- Gives a spray tank's filler neck the thread for its cap.
- Datum: the tank's shoulder, at the foot of the neck.
- Neck: HDPE, 64 mm outside, 3 mm wall, standing 16 mm high. It is moulded without a thread.
- Cap: internal thread M72 × 3. Its flat gasket must seal on the neck's lip, at 16 mm.
- Opened and closed by hand at every fill, many times a day.
- Pesticides, fertiliser, sunlight. The tank is vented, so there is almost no pressure.
- A failure of this part must not open a crack in the tank.
- 300 a year.

The thread goes on a ring round the outside of the neck, so the wetted wall stays whole. If the joint ever cracks, the cap comes loose but the tank's wall does not split. Few glues hold on polyethylene, so the ring is HDPE too and is spin-welded to the neck. A spin weld needs the two walls pressed together, and a plain 64 mm bore, just the neck's size, would not weld there. So the top 5 mm of the bore is 63.5 mm and the rest 64.5 mm, for clearance and for the melt (0.5 mm under and over the neck as measured). A plug in the neck must back its wall during welding.

Below the weld, between its 64.5 mm bore and the outside of the M72 thread, the ring is 3.75 mm thick. A 3 mm pitch cuts some 1.8 mm into that and leaves about 1.9 mm, with the neck 0.25 mm behind it.

It is 15.5 mm long, 0.5 mm short of the lip. If it stood proud, the gasket would land on the collar and liquid could creep down between ring and neck. A 1 mm chamfer at the top helps the cap to start.

For 300 rings, turning and threading hollow bar costs less than a mould with a split cavity for the outside thread. The model doesn't have the thread yet: its outside is still a plain 72 mm cylinder.

CAD program (CadQuery, mm):

```python
"""Filler collar."""

import cadquery as cq

TANK_WALL = 3
SPOUT_D, SPOUT_H, SPOUT_BORE = 72, 16, 58
WELD_L, WELD_FIT = 5, 0.25  # the band that is welded, and how far the bore's radius is under the neck's there, and over it below


def half_section(outside, inside):
    """What lies between two lines of (radius, place along the axis)."""
    return cq.Workplane("XZ").polyline(outside + inside[::-1]).close()


def collar_outline(thread, length):
    """It ends short of the neck's lip, on which the gasket seals."""
    return [(thread / 2, 0), (thread / 2, length - 1.5), (thread / 2 - 1, length - 0.5)]


def collar_bore(neck_r, length):
    """Tight on the neck at the top, for the spin weld; below, it clears the neck and takes the melt."""
    tight, loose, top = neck_r - WELD_FIT, neck_r + WELD_FIT, length - 0.5
    return [(loose, 0), (loose, top - WELD_L), (tight, top - WELD_L), (tight, top)]


thread = SPOUT_D
length = SPOUT_H
bore = SPOUT_BORE

collar = half_section(
    collar_outline(thread, length), collar_bore(bore / 2 + TANK_WALL, length)
).revolve(360, (0, 0, 0), (0, 1, 0))

result = collar
```
